Two forward lamps stand on top of a mower's hull, and each needs a weatherproof housing. The lamp has a 10 mm long M48 × 1.5 thread behind a 50 mm rim; its body is 44 mm across and reaches 36 mm back from the rim. A ribbed plug for 50 mm tube with 2 mm wall closes the other end and needs 14 mm. The housing is welded to two upright posts, 10 mm in diameter and 58 mm apart along its length, whose tops end 23 mm below its axis. The lamp weighs 130 g, but branches strike the housing. The yearly need is 1,200.

The plug calls for 50 × 2 mm tube, and its 46 mm bore also clears the lamp's body by 1 mm all round. So the housing is a sawn length of that tube, 193 mm long, which leaves 143 mm between lamp and plug for the lead.

The front end is bored and threaded M48 × 1.5 over 14 mm, 4 mm more than the lamp needs, so the rim seats on the end face. The thread leaves only 1 mm of wall at its root. That is the weak spot. The lamp's own thread backs up the first 10 mm of it, and the last 4 mm stand alone.

Two 10.2 mm holes in the lower wall, 69 and 127 mm from the front, take the posts. The posts end level with the bore, locate the tube for welding and stay clear of lamp and lead. Powder coating follows, with the thread plugged, as a coated thread would not take the lamp.

The part in FreeCAD (millimetres):

```python
"""Lamp tube. Its axis is the x axis, and its front end is at x = 339."""

import FreeCAD as App
import Part
from FreeCAD import Vector

SIDES = (-1, 1)  # rear, front post
LAMP_X0 = 146
LAMP_X1 = 339
LAMP_D = 50
LAMP_WALL = 2
LAMP_THREAD = 48
LAMP_TAP = 14
BRACKET_X = 241
POSTS = 29
POST_HOLE = 10.2


def make_lamp_tube():
    axis = Vector(1, 0, 0)
    start = Vector(LAMP_X0, 0, 0)
    length = LAMP_X1 - LAMP_X0
    tube = Part.makeCylinder(LAMP_D / 2, length, start, axis)
    tube = tube.cut(Part.makeCylinder(LAMP_D / 2 - LAMP_WALL, length, start, axis))
    tube = tube.cut(
        Part.makeCylinder(LAMP_THREAD / 2, LAMP_TAP, Vector(LAMP_X1 - LAMP_TAP, 0, 0), axis)
    )
    for s in SIDES:
        base = Vector(BRACKET_X + s * POSTS, 0, -LAMP_D)
        tube = tube.cut(Part.makeCylinder(POST_HOLE / 2, LAMP_D, base))
    return tube


result = make_lamp_tube()
Part.show(result)
```
